A toy-sized robot needs 120,000 drive wheels a year, fitted by hand without tools. From the gearbox face, the 3 mm steel shaft stands out 9.3 mm, with a flat that leaves 2.5 mm and runs from 1 mm out to the tip. The motor's cover reaches 1.25 mm out, and the tyre's inner side must sit 2.3 mm out.

The rubber tyre is 9 mm wide with a 37.1 mm bore, to be stretched by about 2.4 %. A groove inside it, 2 mm wide and 0.6 mm deep, is centred on its width. Six lugs on the inner side are 2.9 mm wide and 2 mm deep, and reach in to 17.7 mm radius. The wheel turns at 133 rpm and carries up to 25 N. If a child holds it, the motor pulls with 0.12 N m.

I make the wheel in ABS: stiff, cheap to mould, and tough enough for a hub that is pushed on.

The rim is 38 mm across, which gives the tyre its stretch. A ridge of 2 x 0.6 mm fills the groove, and six 3 mm notches take the lugs. Five forked spokes, 1.5 mm wide and 3 mm deep, hold the rim at ten places. Their back lies level with the ridge's edge, so a two-part mould can part there without side cores. Straight walls in the windows between the spokes would drag on the mould over their whole 3 mm. So they lean 1°, opening toward the outer side, which leaves the spokes 1.4 mm wide at the front.

The D bore drives on its flat. Two crush ribs, square to the flat, stand 0.15 mm into the shaft and hold the wheel on. The hub starts 0.6 mm inside the tyre's inner side for more grip, and still clears the cover by 0.45 mm.

At 0.12 N m the loaded half of the flat sees 23 MPa on average and about twice that at its edge. That is near ABS's yield point, so a held wheel has to be tested.

CAD program (CadQuery, mm):

```python
"""Wheel. The axle is z, pointing away from the robot; z = 0 is the tyre's inner side, 2.3 out from the gearbox's face."""

import math
import cadquery as cq

RIM_DRAFT = 1.5  # degrees
WINDOW_DRAFT = 1  # degrees, on the walls of the windows between the spokes
ROOT_R = 0.4  # in the mouldings' inside corners
RIM_LEAN = math.tan(math.radians(RIM_DRAFT))
MOTOR_FACE = 28  # from the robot's middle to the gearbox's face, along the axle; TYRE_INNER_X is measured likewise
SHAFT_D, SHAFT_FLAT, SHAFT_L = 3, 2.5, 9.3
TYRE_W = 9
TYRE_INNER_X = 30.3
RIM_D, RIM_WALL, RIDGE_W, RIDGE_H = 38, 1.3, 2, 0.6
LUGS, LUG_W, LUG_DEEP = 6, 3, 2
FORKS, SPOKE_W, SPOKE_DEEP, PETAL_R, CROTCH_R = 5, 1.5, 3, 16.7, 15.5  # forked spokes, and how far the windows reach
LONG_SPOKE, SHORT_SPOKE = [(2.5, 0), (10.5, -23), (18, -41)], [(2.5, 14), (10.5, 5), (18, -4)]  # radius and angle
HUB_D, HUB_PROUD = 6.2, 0.6
BORE_PLAY, BORE_CRUSH = 0.06, 0.15  # the D bore's flat drives, and a crush rib at each side stands this far into the shaft
WEB_Z = (TYRE_W + RIDGE_W) / 2  # the spokes' back and the mould's parting
CRUSH_RIB_SIDE = 0.6


def polar(radius, angle):
    return radius * math.cos(math.radians(angle)), radius * math.sin(math.radians(angle))


def on_circle(centre, radius, toward):
    """The circle's point in the direction of another point."""
    return centre + (toward - centre).normalized() * radius


def crossing(centre_a, radius_a, centre_b, radius_b, near):
    """Of the two points where two circles cross, the one nearer to a given point."""
    axis = centre_b - centre_a
    along = (axis.Length**2 + radius_a**2 - radius_b**2) / (2 * axis.Length)
    across = math.sqrt(radius_a**2 - along**2)
    u = axis.normalized()
    foot, side = centre_a + u * along, cq.Vector(-u.y, u.x, 0) * across
    return min((foot + side, foot - side), key=lambda p: (p - near).Length)


def spoke_window(lower, upper, reach, corner_r, at_hub):
    """The opening between two swept spokes."""
    low, up = (cq.Edge.makeThreePointArc(*[cq.Vector(*polar(r, a)) for r, a in spoke]) for spoke in (lower, upper))
    middle = cq.Vector(*polar(*upper[1]))
    # centre and radius of each side, and whether the window lies outside (1) or inside (-1) that circle
    sides = [
        (low.arcCenter(), low.radius() + SPOKE_W / 2, 1),
        (cq.Vector(0, 0, 0), reach, -1),
        (up.arcCenter(), up.radius() - SPOKE_W / 2, -1),
    ]
    if at_hub:
        sides.append((cq.Vector(0, 0, 0), HUB_D / 2 + 1, 1))

    corners = []
    for i, (centre_a, radius_a, out_a) in enumerate(sides):
        centre_b, radius_b, out_b = sides[(i + 1) % len(sides)]
        r = corner_r if i < 2 else 0.5
        centre = crossing(centre_a, radius_a + out_a * r, centre_b, radius_b + out_b * r, middle)
        start, end = on_circle(centre_a, radius_a, centre), on_circle(centre_b, radius_b, centre)
        corners.append((start, on_circle(centre, r, (start + end) * 0.5), end))

    edges = []
    for i, (start, mid, end) in enumerate(corners):
        following = (i + 1) % len(corners)
        centre, radius, _ = sides[following]
        side_end = corners[following][0]
        edges.append(cq.Edge.makeThreePointArc(start, mid, end))
        edges.append(cq.Edge.makeThreePointArc(end, on_circle(centre, radius, (end + side_end) * 0.5), side_end))
    return cq.Face.makeFromWires(cq.Wire.assembleEdges(edges))


def crush_rib(length):
    """A sharp rib with its crest on the z axis and its foot toward +x; it hangs from z = 0 and ends in a ramp."""
    ramp = cq.Workplane("XZ").polyline([(0, -length), (0.4, -length), (0, 0.8 - length)]).close().extrude(1, both=True)
    return (
        cq.Workplane("XY")
        .polyline([(0, 0), polar(CRUSH_RIB_SIDE, -30), polar(CRUSH_RIB_SIDE, 30)])
        .close()
        .extrude(-length)
        .cut(ramp)
    )


rim, hub = RIM_D / 2, HUB_D / 2
ridge_z, face_z = WEB_Z - RIDGE_W, WEB_Z + SPOKE_DEEP
bore_floor = MOTOR_FACE + SHAFT_L - TYRE_INNER_X
bore_r, bore_flat = (SHAFT_D + BORE_PLAY) / 2, SHAFT_FLAT - SHAFT_D / 2
next_short = [(r, a - 360 / FORKS) for r, a in SHORT_SPOKE]

points = [
    (0, -HUB_PROUD), (hub - WEB_Z * RIM_LEAN, -HUB_PROUD), (hub, WEB_Z), (rim - RIM_WALL - WEB_Z * RIM_LEAN, WEB_Z), (rim - RIM_WALL, 0),
    (rim - ridge_z * RIM_LEAN, 0), (rim, ridge_z), (rim + RIDGE_H - RIDGE_W * RIM_LEAN, ridge_z + RIDGE_H), (rim + RIDGE_H, WEB_Z), (rim, WEB_Z),
    (rim - ridge_z * RIM_LEAN, TYRE_W), (rim - RIM_WALL, TYRE_W), (rim - RIM_WALL - 0.5, face_z), (hub, face_z), (hub - 0.7, TYRE_W), (0, TYRE_W),
]
section = (
    cq.Sketch()
    .polygon([*points, points[0]])
    .vertices(">Y and (not <X)")
    .fillet(0.4)
    .reset()
    .vertices(cq.selectors.BoxSelector((0, WEB_Z - 0.01, -1), (rim - 0.1, WEB_Z + 0.01, 1)))
    .fillet(ROOT_R)
    .reset()
)
wheel = cq.Workplane("XZ").placeSketch(section).revolve(360, (0, 0, 0), (0, 1, 0))

for window in (
    spoke_window(next_short, LONG_SPOKE, PETAL_R, 2, at_hub=True),
    spoke_window(LONG_SPOKE, SHORT_SPOKE, CROTCH_R, 0.6, at_hub=False),
):
    # they open toward the outer side
    opening = cq.Solid.extrudeLinear(window, cq.Vector(0, 0, SPOKE_DEEP), taper=-WINDOW_DRAFT)
    opening = cq.Workplane(obj=opening).translate((0, 0, WEB_Z))
    for i in range(FORKS):
        wheel = wheel.cut(opening.rotate((0, 0, 0), (0, 0, 1), i * 360 / FORKS))
tops = wheel.faces("|Z").filter(lambda f: abs(f.Center().z - face_z) < 0.01).val()
wheel = wheel.newObject([e for w in tops.innerWires() if len(w.Edges()) > 2 for e in w.Edges()]).fillet(0.4)

# notches for the tyre's lugs
notches = (
    cq.Workplane("XY")
    .polarArray(rim, 0, 360, LUGS)
    .rect(3 * RIM_WALL, LUG_W + 2 * LUG_DEEP * RIM_LEAN)
    .extrude(LUG_DEEP, taper=RIM_DRAFT)
)
wheel = wheel.cut(notches)

# D bore for the N20's 3 mm flatted shaft
half_flat = math.sqrt(bore_r**2 - bore_flat**2)
bore = (
    cq.Workplane("XY", origin=(0, 0, -HUB_PROUD))
    .moveTo(-half_flat, bore_flat)
    .threePointArc((0, -bore_r), (half_flat, bore_flat))
    .close()
    .extrude(bore_floor + HUB_PROUD)
)
lead_in = cq.Solid.makeCone(bore_r + 0.4, bore_r - 0.6, 1, pnt=cq.Vector(0, 0, -HUB_PROUD))
wheel = wheel.cut(bore).cut(cq.Workplane(obj=lead_in))

# these keep the wheel on; they lie square to the flat, clear of the torque
rib = crush_rib(bore_floor).translate((SHAFT_D / 2 - BORE_CRUSH, 0, bore_floor))
wheel = wheel.union(rib).union(rib.rotate((0, 0, 0), (0, 0, 1), 180))

result = wheel
```
